- Lift-out frame for a UV tower's electronics, 8 kg loaded.
- Datum: middle of the front face at its bottom; x across, y up, z rearward.
- Hangs on a plate, top y = 1,215.5: opening 266 × 137 mm and front slot 306 × 5, both from z −1.5; M4 threads x ±142, z 20/135.
- Base, top y = −5.5; its pins, 10 mm: x ±95, z 67. A foam gasket, 128 mm outside and 112 inside, is stuck under the foot, centred z 67, and closes the gap round the fan's inlet.
- Fan, 120 mm, centred z 67, holes 105 square, draws from below.
- Ballasts 280 × 30 mm, M4 at ±135: six at y 210 and 526 (pitch 40), four at 842 (pitch 60).
- Rail, M4: x ±101, y 1,112. Earths, M4: (108, 1,160), (10, 1,195).
- Cover screws, M4, sideways: y 60/425/790/1,155, z 13.
- On top: 25 mm grommets x ±108, z 36/70/104; board pillars x ±75, z 38/128; handle M4 x ±48, z 20.
- 100 yearly.

Everything mounts on one face or on its two ends, so a single sheet can carry it all: a web with side flanges, a foot and a lid. I laser-cut it from 1.5 mm 5052-H32, which bends without cracking, and fold it on the brake.

The web is 256 mm wide over its 22 mm flanges, which stiffen it and take the cover's clinch nuts. That passes the 266 mm opening.

The lid, 300 × 150 mm, rests on the plate around the opening. Over its top 30 mm the web is as wide as the lid and drops into the slot. The lid therefore bears right behind the bend, and a jolt doesn't have to lever a flat overhang.

The foot has 11 mm holes for the 10 mm pins and three rings of 10 mm slots under the fan. Ballasts, rail and earths go on pressed-in M4 studs, so each is fitted from the open side with a nut.

The part in FreeCAD (millimetres):

```python
"""Rack."""

import math
import FreeCAD as App
import Part
from FreeCAD import Vector

CLEAR = {3: 3.4, 4: 4.5, 5: 5.5, 6: 6.6, 8: 9}  # clearance holes
HEIGHT = 1400
QUARTERS = [0, 90, 180, 270]
BASE_TOP = 60
TOP_T = 12
TOP_Z = HEIGHT - TOP_T
HOUSING_H = 107
CARRIER_TOP = TOP_Z - HOUSING_H
RACK_W = 256
RACK_T = 1.5
RACK_R = 1.5
RACK_GAP = 5.5  # over the base, closed by the gasket
RACK_Z = BASE_TOP + RACK_GAP
RACK_H = CARRIER_TOP + RACK_T - RACK_Z
RACK_FLANGE = 22
RACK_SET_BACK = RACK_R + 2 * RACK_T  # free edges stand back from the bends
RACK_WEB_W = RACK_W - 2 * RACK_SET_BACK
RACK_NECK = 8  # the foot widens from here on
RACK_HEAD = 30  # over this height the web is as wide as the lid, so that the cabinet hangs by the bend itself
RACK_FLANGE_END = RACK_H - RACK_HEAD - RACK_SET_BACK
CABINET_D = 134
COVER_T = 0.8
COVER_PLAY = 0.5
COVER_SCREW_Z = 13
COVER_SCREWS = [60 + 365 * k for k in range(4)]
FOOT_W = RACK_W - 2 * COVER_PLAY
FOOT_L = CABINET_D - COVER_T - COVER_PLAY
GRILLE_RADII = [26, 38.5, 51]
GRILLE_W = 10
GRILLE_WEB = 4
GUIDE_XS = [-95, 95]  # pins in the base find the foot
GUIDE_HOLE = 11
LID_W = 300
LID_L = 150
LID_CORNER = 4
LID_SCREWS = [(x, z) for x in (-142, 142) for z in (20, 135)]
GROMMET_HOLE = 25
GROMMET_X = 108
GROMMET_ZS = [36, 70, 104]  # lamp leads, mains or loom, lamp leads
GROMMETS = [(s * GROMMET_X, z) for s in (-1, 1) for z in GROMMET_ZS]
BOW_SPAN = 96
BOW_Z = 20
BOW_SCREWS = [(s * BOW_SPAN / 2, BOW_Z) for s in (-1, 1)]
RACK_EARTHS = [(108, 1160), (10, 1195)]  # from the carrier; to the line filter
CLINCH_HOLE = 5.4
STUD_D = 4
STANDOFF_D = 4.2
BALLAST_HOLES = 270
BALLAST_SPAN = 240
BALLAST_TIERS = {210: 6, 526: 6, 842: 4}  # height and count; air passes between them
RAIL_Y = 1112
RAIL_STUDS = [-101, 101]
FAN_HOLES = 105
BOARD_AT = (0, 16)
BOARD_HOLES = [(x, y) for x in (-75, 75) for y in (-45, 45)]
FAN_SCREWS = [(i * FAN_HOLES / 2, j * FAN_HOLES / 2) for i in (-1, 1) for j in (-1, 1)]
BOARD_SCREWS = [(BOARD_AT[0] + x, BOARD_AT[1] + y) for x, y in BOARD_HOLES]
BALLASTS = [((k - (count - 1) / 2) * BALLAST_SPAN / count, y) for y, count in BALLAST_TIERS.items() for k in range(count)]
BALLAST_STUDS = [(x, y + s * BALLAST_HOLES / 2) for x, y in BALLASTS for s in (-1, 1)]
RAIL_HOLES = [(x, RAIL_Y) for x in RAIL_STUDS]
STUDS = BALLAST_STUDS + RAIL_HOLES + RACK_EARTHS
FOOT_CUTS = [(CLEAR[4], [(x, CABINET_D / 2 + y) for x, y in FAN_SCREWS]), (GUIDE_HOLE, [(x, CABINET_D / 2) for x in GUIDE_XS])]
LID_CUTS = [(CLEAR[5], LID_SCREWS), (CLEAR[4], BOW_SCREWS), (GROMMET_HOLE, GROMMETS), (STANDOFF_D, [(-x, CABINET_D / 2 + y) for x, y in BOARD_SCREWS])]


def channel(width, leg, t, r):
    """Section of a sheet across a pair of its flanges."""
    x = width / 2
    outer = r + t
    flat = x - outer

    def line(x1, y1, x2, y2):
        return Part.LineSegment(Vector(x1, y1, 0), Vector(x2, y2, 0)).toShape()

    def bend(radius, side):
        k = radius * math.sqrt(0.5)
        return Part.Arc(
            Vector(side * (flat + radius), outer, 0),
            Vector(side * (flat + k), outer - k, 0),
            Vector(side * flat, outer - radius, 0),
        ).toShape()

    return Part.Face(Part.Wire([
        line(-x, leg, -x, outer),
        bend(outer, -1),
        line(-flat, 0, flat, 0),
        bend(outer, 1),
        line(x, outer, x, leg),
        line(x, leg, x - t, leg),
        line(x - t, leg, x - t, outer),
        bend(r, 1),
        line(flat, t, -flat, t),
        bend(r, -1),
        line(t - x, outer, t - x, leg),
        line(t - x, leg, -x, leg),
    ]))


def grille():
    """Three rings of four slots under the fan."""

    def polar(radius, angle):
        a = math.radians(angle)
        return Vector(radius * math.cos(a), 0, radius * math.sin(a))

    centre = Vector(0, 0, CABINET_D / 2)
    w = GRILLE_W / 2
    slots = []
    for r in GRILLE_RADII:
        end = math.degrees(math.asin((GRILLE_W + GRILLE_WEB) / 2 / r))
        for q in QUARTERS:
            a, m, b = q + end, q + 45, q + 90 - end
            wire = Part.Wire([
                Part.Arc(polar(r + w, a), polar(r + w, m), polar(r + w, b)).toShape(),
                Part.Arc(polar(r + w, b), polar(r, b) + polar(w, b + 90), polar(r - w, b)).toShape(),
                Part.Arc(polar(r - w, b), polar(r - w, m), polar(r - w, a)).toShape(),
                Part.Arc(polar(r - w, a), polar(r, a) + polar(w, a - 90), polar(r + w, a)).toShape(),
            ])
            slots.append(Part.Face(wire).extrude(Vector(0, RACK_T, 0)).translated(centre))
    return slots


def rack_end(y, width, length, neck, cuts):
    """Foot or lid, from its neck on."""
    end = Part.makeBox(width, RACK_T, length - RACK_NECK, Vector(-width / 2, y, RACK_NECK))
    # corners at the neck are round only where the sheet widens
    corners = [
        e for e in end.Edges
        if abs(e.CenterOfMass.y - y - RACK_T / 2) < 0.01
        and (neck < width or e.CenterOfMass.z > length - 0.01)
    ]
    end = end.makeFillet(LID_CORNER, corners)
    holes = [
        Part.makeCylinder(d / 2, RACK_T, Vector(x, y, z), Vector(0, 1, 0))
        for d, places in cuts for x, z in places
    ]
    return end.cut(holes)


def rack_web():
    """The web with its wide head, as high as the necks."""
    web = Part.makeBox(RACK_WEB_W, RACK_H, RACK_NECK, Vector(-RACK_WEB_W / 2, 0, 0))
    head_y = RACK_H - RACK_HEAD
    head = Part.makeBox(LID_W, RACK_HEAD, RACK_NECK, Vector(-LID_W / 2, head_y, 0))
    corners = [
        e for e in head.Edges
        if abs(e.CenterOfMass.z - RACK_NECK / 2) < 0.01 and abs(e.CenterOfMass.y - head_y) < 0.01
    ]
    return web.fuse(head.makeFillet(LID_CORNER, corners)).removeSplitter()


section = channel(RACK_H, RACK_NECK, RACK_T, RACK_R)
section.Placement = App.Placement(Vector(-LID_W / 2, RACK_H / 2, 0), App.Rotation(Vector(1, 1, 1), 120))
web = section.extrude(Vector(LID_W, 0, 0)).common(rack_web())

section = channel(RACK_W, RACK_FLANGE, RACK_T, RACK_R)
section.Placement = App.Placement(Vector(0, RACK_SET_BACK, 0), App.Rotation(Vector(1, 0, 0), 90))
flanges = section.extrude(Vector(0, RACK_FLANGE_END - RACK_SET_BACK, 0))

foot = rack_end(0, FOOT_W, FOOT_L, RACK_WEB_W, FOOT_CUTS).cut(grille())
lid = rack_end(RACK_H - RACK_T, LID_W, LID_L, LID_W, LID_CUTS)

rack = web.multiFuse([flanges, foot, lid]).removeSplitter()

holes = [Part.makeCylinder(STUD_D / 2, RACK_T, Vector(x, y, 0)) for x, y in STUDS]
holes += [
    Part.makeCylinder(CLINCH_HOLE / 2, RACK_W, Vector(-RACK_W / 2, y, COVER_SCREW_Z), Vector(1, 0, 0))
    for y in COVER_SCREWS
]

result = rack.cut(holes)
Part.show(result)
```
